This frame of a waterproof RC steering servo, 100,000 a year, passes a 41 x 20.5 mm opening and joins gasketed covers at z 4.2 and 24.4 (mm; z from the underside, x from the middle), clamped by four 2 mm screws at 35.6 x 15.6. From below it holds a 17.1 x 18 motor at x -10, face at z 23 with a 4.4 boss and two 1.5 holes 5 mm to either side of its axis, pinion to z 26.5; an 11 mm square potentiometer at x 10.1, with ears at 14.2 pitch and a 3 mm shaft going up; a board with its top at z 3.4; and a 5.8 x 2.9 lead grommet at the rear. Above, it carries 1.5 mm pins at x -1 (41 N) and x -10, the second inside a gear's 6.9 bore that ends at z 30.05, and the output gear's 5.06 bore at x 10.1 (90 N at z 29); the pinion's wheel, 8 in radius, turns about x -1.

Gears load it from above while motor and wiring enter from below, so it is a sleeve with a 1.4 mm deck. Glass-filled nylon, moulded, gives stiff pin seats and all the small ribs in one piece. Walls near 1.29 mm leave room for the motor, and even with its draft the outside stays at 20.3 mm.

The nose pin stands right over the pinion. A 6.3 mm hood bridges the pinion, is cut open toward the wheel and leaves 0.3 mm inside the gear's bore. The middle pin goes through the deck onto a pad: 41 / (1.5 x 1.35) = 20 MPa on its seat.

The output runs on a post of 5.0 mm, bored 3.3 for the potentiometer's shaft. Its foot sees 90 x 4.6 / 9.9 = 42 MPa, before three ribs help. Two ribs clock the potentiometer, and bosses take its ears. The grommet's notch, 5.4 x 2.5, opens at the lower seam, so that it squeezes the rubber and needs no slide in the mould.

The part in build123d (millimetres):

```python
"""Middle case."""

import math
from collections import namedtuple
from build123d import *

LENGTH = 40.1
WIDTH = 20.1
CORNER_R = 1.0
WALL, DRAFT, ROOT_R, LEAD_IN, FINE_LEAD_IN = 1.25, 0.5, 0.4, 0.3, 0.15
LOWER_SEAM, UPPER_SEAM = 4.2, 24.4
CASE_TAPER = (UPPER_SEAM - LOWER_SEAM) * math.tan(math.radians(DRAFT))
END_X = (LENGTH - WIDTH) / 2  # centre of each eight-sided end of the room
COVER_ROOM = 8.0
SEAL_HALF = 9.12
GLAND_W, GLAND_BELOW, GLAND_ABOVE = 0.78, 0.48, 0.4
LIP_H, OCTAGON_CORE = 0.75, 7.4  # an outline's corner radius is its half width less the core
SCREW_L, SCREW_W = 35.6, 15.6
Screw = namedtuple("Screw", "d length pitch head_d head_h hole pilot")
CASE_SCREW = Screw(2.0, 28.0, 0.6, 3.6, 1.1, 2.15, 1.7)
PIN_GRIP = 0.015
PILOT_PLAY, SEAT_PLAY = 0.04, 0.12  # the motor's boss; the seats of the potentiometer
END_PLAY, HEADROOM, STAGE_GAP = 0.05, 0.15, 0.25  # under a gear; over the potentiometer's collar; round the pinion's wheel, at the hood's shoulder and over the lower cover's lip
Mesh = namedtuple("Mesh", "module pinion wheel shift angle thinning")
MESH_1 = Mesh(0.3, 8, 52, 0.4, 20, 0)
MESH_4 = Mesh(0.6, 10, 27, 0.2, 25, 0.08)
ADDENDUM = 0.95
OUTPUT_X = 10.1
MIDDLE_X = OUTPUT_X - MESH_4.module * (MESH_4.pinion + MESH_4.wheel) / 2
MOTOR_X = MIDDLE_X - MESH_1.module * (MESH_1.pinion + MESH_1.wheel) / 2
PIN_D = 1.5
NOSE_PIN_Z = 27.6
PIN_BOSS_D = 3.8
NOSE_BOSS_D = 3.1
GEAR_1_Z = 24.7
POST_D, POST_BORE, POST_TOP = 5.0, 3.3, 31.2
DECK_T, CASE_ROOM = 1.4, 8.85
DECK_Z = UPPER_SEAM - DECK_T
HOOD_D, HOOD_ROOF_Z, HOOD_TOP = 6.3, 26.8, 30.0
RIB_T, DECK_RIB_H, PARTITION_H, NEST_L, NEST_H = 1.0, 2.0, 9.0, 8.0, 2.5
BOARD_RIB_X, BOARD_RIB_Y, BOARD_RIB_T, TOE_Y, TOE_T, TOE_GAP = 6.0, 6.5, 1.2, 6.8, 0.85, 0.2
MOTOR_D = 17.1
GLUE_GAP = 0.15
MOTOR_BOSS_D = 4.4
PEG_D = 1.2
PEG_Y = 5.0
PEG_H = 0.8
POT_W, POT_H, POT_COLLAR_D, POT_COLLAR_H = 11.0, 4.2, 4.4, 0.6
POT_Z = DECK_Z - 0.1  # clear of the deck, so that the ears alone seat
EAR_PITCH = 14.2
EAR_W = 3.4
EAR_T = 0.8
POT_SCREW, POT_PILOT_DEPTH = Screw(1.6, 4.0, 0.5, 3.0, 1.0, 1.7, 1.35), 3.9
BOARD_Z, BOARD_T, BOARD_HALF = 2.6, 0.8, 7.75
NOTCH_W, NOTCH_H, NOTCH_R = 5.4, 2.5, 0.8
UP = (Align.CENTER, Align.CENTER, Align.MIN)
DOWN = (Align.CENTER, Align.CENTER, Align.MAX)
FROM_X = (Align.MIN, Align.CENTER)


def level(z):
    return Plane.XY.offset(z)


def octagon(half, nose_x=-END_X, rear_x=END_X):
    """Plan of the sealed room and of all that runs round it: half is the half width, the others are the centres of its ends."""
    short = half * math.tan(math.radians(22.5))
    upper = [(rear_x + half, short), (rear_x + short, half), (nose_x - short, half), (nose_x - half, short)]
    with BuildSketch() as plan:
        Polygon(*upper, *[(x, -y) for x, y in reversed(upper)], align=None)
        fillet(plan.vertices(), half - OCTAGON_CORE)
    return plan.sketch


def tip_radius(mesh, wheel):
    return mesh.module * (ADDENDUM + (mesh.wheel / 2 - mesh.shift if wheel else mesh.pinion / 2 + mesh.shift))


def section(*corners):
    """Half section of a round feature about z, from (radius, z) corners."""
    with BuildSketch(Plane.XZ) as half:
        Polygon(*corners, align=None)
    return half.sketch


def bore(diameter, mouth, floor, lead_in=LEAD_IN):
    """Round hole from z = mouth to z = floor, with a lead-in at its mouth."""
    r, way = diameter / 2, math.copysign(1, floor - mouth)
    corners = [(0, mouth), (r + lead_in, mouth), (r, mouth + way * lead_in), (r, floor), (0, floor)]
    with BuildPart() as hole:
        revolve(section(*corners), Axis.Z)
    return hole.part


SCREWS = [(sx * SCREW_L / 2, sy * SCREW_W / 2) for sx in (-1, 1) for sy in (-1, 1)]
POT_SCREWS = [(OUTPUT_X, hand * EAR_PITCH / 2) for hand in (-1, 1)]
LIP_HALF = SEAL_HALF - GLAND_W / 2


def gland(seam, height):
    """Room for a gasket, from the seam up or down by that height."""
    with BuildPart() as ring:
        extrude(level(seam) * (octagon(LIP_HALF + GLAND_W) - octagon(LIP_HALF)), amount=height)
    return ring.part


def case_room(half, mouth, floor, **ends):
    """Drafted eight-sided room from z = mouth to z = floor, with its floor's edges rounded."""
    with BuildPart() as room:
        extrude(level(mouth) * octagon(half, **ends), amount=floor - mouth, taper=DRAFT)
        fillet(room.faces().sort_by(Axis.Z, reverse=floor < mouth)[-1].edges(), ROOT_R)
    return room.part


def grommet_notch(length):
    with BuildPart() as notch:
        with BuildSketch(Plane.YZ.offset(END_X + COVER_ROOM)):
            with Locations((0, LOWER_SEAM)):
                RectangleRounded(NOTCH_W, 2 * NOTCH_H, NOTCH_R)
        extrude(amount=length)
    return notch.part


boss_z, toe_z = POT_Z - POT_H + EAR_T, LOWER_SEAM + LIP_H + STAGE_GAP
nest, collar_top = (POT_W + SEAT_PLAY) / 2, POT_Z + POT_COLLAR_H + HEADROOM
partition_x = MOTOR_X + MOTOR_D / 2 + GLUE_GAP
gear_1_room = Pos(MIDDLE_X, 0) * Circle(tip_radius(MESH_1, True) + STAGE_GAP)
with BuildPart() as case:
    # Sleeve, open below and closed above by the deck
    with BuildSketch(level(LOWER_SEAM)):
        RectangleRounded(LENGTH + CASE_TAPER, WIDTH + CASE_TAPER, CORNER_R + CASE_TAPER / 2)
    extrude(amount=UPPER_SEAM - LOWER_SEAM, taper=DRAFT)
    add(case_room(CASE_ROOM, LOWER_SEAM, DECK_Z, nose_x=MOTOR_X), mode=Mode.SUBTRACT)
    # Glands of both gaskets, and the locating lip of the upper joint
    add([gland(LOWER_SEAM, GLAND_ABOVE), gland(UPPER_SEAM, -GLAND_BELOW)], mode=Mode.SUBTRACT)
    extrude(level(UPPER_SEAM) * (octagon(LIP_HALF) - octagon(COVER_ROOM) - gear_1_room), amount=LIP_H)
    chamfer(case.faces().sort_by(Axis.Z)[-1].outer_wire().edges(), FINE_LEAD_IN)
    # Hollow post that the output gear runs on, with its ribs
    with BuildSketch(level(UPPER_SEAM)):
        with Locations((OUTPUT_X, 0)):
            Rectangle(RIB_T, 2 * COVER_ROOM + 0.2)
            Rectangle(END_X + COVER_ROOM - OUTPUT_X + 0.1, RIB_T, align=FROM_X)
    extrude(amount=DECK_RIB_H, taper=DRAFT)
    with Locations((OUTPUT_X, 0, UPPER_SEAM)):
        Cylinder(POST_D / 2, POST_TOP - UPPER_SEAM, align=UP)
    chamfer(case.faces().sort_by(Axis.Z)[-1].edges(), FINE_LEAD_IN)
    # Hood over the motor pinion, open toward gear 1, which carries the nose pin
    with BuildSketch(level(UPPER_SEAM)):
        with Locations((MOTOR_X, 0)):
            Circle(HOOD_D / 2)
        add(gear_1_room, mode=Mode.SUBTRACT)
    extrude(amount=HOOD_TOP - STAGE_GAP - UPPER_SEAM)
    with Locations((MOTOR_X, 0, HOOD_ROOF_Z)):
        Cylinder(NOSE_BOSS_D / 2, HOOD_TOP - HOOD_ROOF_Z, align=UP)
    # Seat of the middle pin, which gear 1 runs on
    with Locations((MIDDLE_X, 0, UPPER_SEAM)):
        Cylinder(PIN_BOSS_D / 2, GEAR_1_Z - END_PLAY - UPPER_SEAM, align=UP)
    # Under the deck: motor partition and peg, and a pad that the middle pin is pressed down onto
    with BuildSketch(level(DECK_Z)):
        with Locations((partition_x, 0)):
            Rectangle(RIB_T, 2 * CASE_ROOM + 1, align=FROM_X)
    extrude(amount=-PARTITION_H, taper=DRAFT)
    with Locations((MOTOR_X, PEG_Y, DECK_Z)):
        Cone(PEG_D / 2 - FINE_LEAD_IN, PEG_D / 2, PEG_H, align=DOWN)
    with BuildSketch(level(DECK_Z)):
        with Locations((partition_x + RIB_T / 2, 0)):
            Rectangle(PIN_D, PIN_D + RIB_T, align=FROM_X)
    extrude(amount=-DECK_T, taper=DRAFT)
    # Potentiometer nest: two ribs that clock its body, and a boss over each of its ears
    with BuildSketch(level(DECK_Z)):
        with Locations((BOARD_RIB_X - BOARD_RIB_T / 2, 0)), GridLocations(0, 2 * nest + RIB_T, 1, 2):
            Rectangle(NEST_L, RIB_T, align=FROM_X)
    extrude(amount=-NEST_H, taper=DRAFT)
    with BuildSketch(level(DECK_Z)):
        with Locations((OUTPUT_X, 0)), GridLocations(0, nest + CASE_ROOM, 1, 2):
            Rectangle(EAR_W, CASE_ROOM - nest)
    extrude(amount=boss_z - DECK_Z, taper=DRAFT)
    # Two ribs whose toes keep the board from lifting
    with BuildSketch(level(DECK_Z)):
        with Locations((BOARD_RIB_X, 0)), GridLocations(0, BOARD_RIB_Y + WIDTH / 2 - WALL / 2, 1, 2):
            Rectangle(BOARD_RIB_T, WIDTH / 2 - WALL / 2 - BOARD_RIB_Y)
    extrude(amount=toe_z - DECK_Z, taper=DRAFT)
    with Locations((BOARD_RIB_X, 0, toe_z)), GridLocations(0, TOE_Y + BOARD_HALF, 1, 2):
        Box(TOE_T, BOARD_HALF - TOE_Y, toe_z - BOARD_Z - BOARD_T - TOE_GAP, align=DOWN)
    # Holes and sockets
    with Locations((MOTOR_X, 0)):
        add(bore(MOTOR_BOSS_D + PILOT_PLAY, DECK_Z, HOOD_ROOF_Z), mode=Mode.SUBTRACT)
        add(bore(PIN_D - PIN_GRIP, HOOD_TOP, NOSE_PIN_Z, FINE_LEAD_IN), mode=Mode.SUBTRACT)
    with Locations((MIDDLE_X, 0)):
        add(bore(PIN_D - PIN_GRIP, GEAR_1_Z - END_PLAY, DECK_Z, FINE_LEAD_IN), mode=Mode.SUBTRACT)
    with Locations((OUTPUT_X, 0)):
        add(bore(POT_COLLAR_D + SEAT_PLAY, DECK_Z, collar_top, FINE_LEAD_IN), mode=Mode.SUBTRACT)
        add(bore(POST_BORE, collar_top, POST_TOP, FINE_LEAD_IN), mode=Mode.SUBTRACT)
    with Locations(*POT_SCREWS):
        add(bore(POT_SCREW.pilot, boss_z, boss_z + POT_PILOT_DEPTH, FINE_LEAD_IN), mode=Mode.SUBTRACT)
    with Locations(*[(x, y, LOWER_SEAM) for x, y in SCREWS]):
        Cone(CASE_SCREW.hole / 2 + CASE_TAPER, CASE_SCREW.hole / 2, UPPER_SEAM - LOWER_SEAM, align=UP, mode=Mode.SUBTRACT)
    add(grommet_notch(3), mode=Mode.SUBTRACT)

result = case.part
```
